In a robot thumb, the fingertip should bend by itself when the long bone bends. A pair of links does this, one on each side of the motor, and we need 200 a year.

Each joins a fixed 3 mm dowel to a 2.96 mm pin in the tip, 63.5 mm away. It runs in a slot 1.4 mm wide at the tip, and its inner face must stay more than 5.4 mm from the thumb's middle, where the motor's side is. Close to the dowel, 5.2 mm from its centre on the side away from the tip, a round bush of 5 mm diameter crosses the link's plane.

A 1 kg load on the thumb pad pushes the pair together with about 20 N. Any slack at the eyes shows as a loose tip.

A flat strap under 10 N needs little metal; what could fail is its straightness. I cut it from 1 mm stainless 304 sheet, which leaves 0.2 mm on each side in the slot. With a 3.5 mm shank the second moment is 0.29 mm⁴, so it buckles at 9.87 x 200,000 x 0.29/63.5² = 142 N, fourteen times the load.

The eye at the dowel is limited by the bush, whose edge comes within 2.7 mm of the dowel's centre. I make that eye 5 mm across, which clears it by 0.2 mm at every angle because both are round. At the tip there is more room, and the eye is 5.6 mm.

Laser cutting gives the outline with no tooling, but its holes are too rough for a tight joint. Both eyes are therefore reamed, to 3.03 mm for the dowel and 3.0 mm for the pin.

The model, in FreeCAD:

```python
"""Thumb link."""

import math
import FreeCAD as App
import Part
from FreeCAD import Vector

CLOSE_PLAY = 0.03
PIN_D = 3
SWING_RUN = PIN_D + CLOSE_PLAY
SHEET = 1
THUMB_LINK_PIN = (8, 63)


def thumb_link_profile():
    """Runs from the fixed dowel, at the origin, to the pin in the tip."""
    p, rp = Vector(0, 0, 0), 2.5
    q, rq = Vector(0, *THUMB_LINK_PIN), 2.8
    half_width = 1.75
    along = (q - p).normalize()
    side = Vector(1, 0, 0).cross(along) * half_width

    # The bar's straight sides meet the eyes here
    p_neck = p + along * math.sqrt(rp**2 - half_width**2)
    q_neck = q - along * math.sqrt(rq**2 - half_width**2)
    a, b, c, d = p_neck + side, p_neck - side, q_neck - side, q_neck + side
    return Part.Face(Part.Wire([
        Part.Arc(a, p - along * rp, b).toShape(),
        Part.LineSegment(b, c).toShape(),
        Part.Arc(c, q + along * rq, d).toShape(),
        Part.LineSegment(d, a).toShape(),
    ]))


link = thumb_link_profile().extrude(Vector(SHEET, 0, 0))
link = link.cut(Part.makeCylinder(SWING_RUN / 2, SHEET, Vector(0, 0, 0), Vector(1, 0, 0)))
link = link.cut(Part.makeCylinder(PIN_D / 2, SHEET, Vector(0, *THUMB_LINK_PIN), Vector(1, 0, 0)))

result = link
Part.show(result)
```
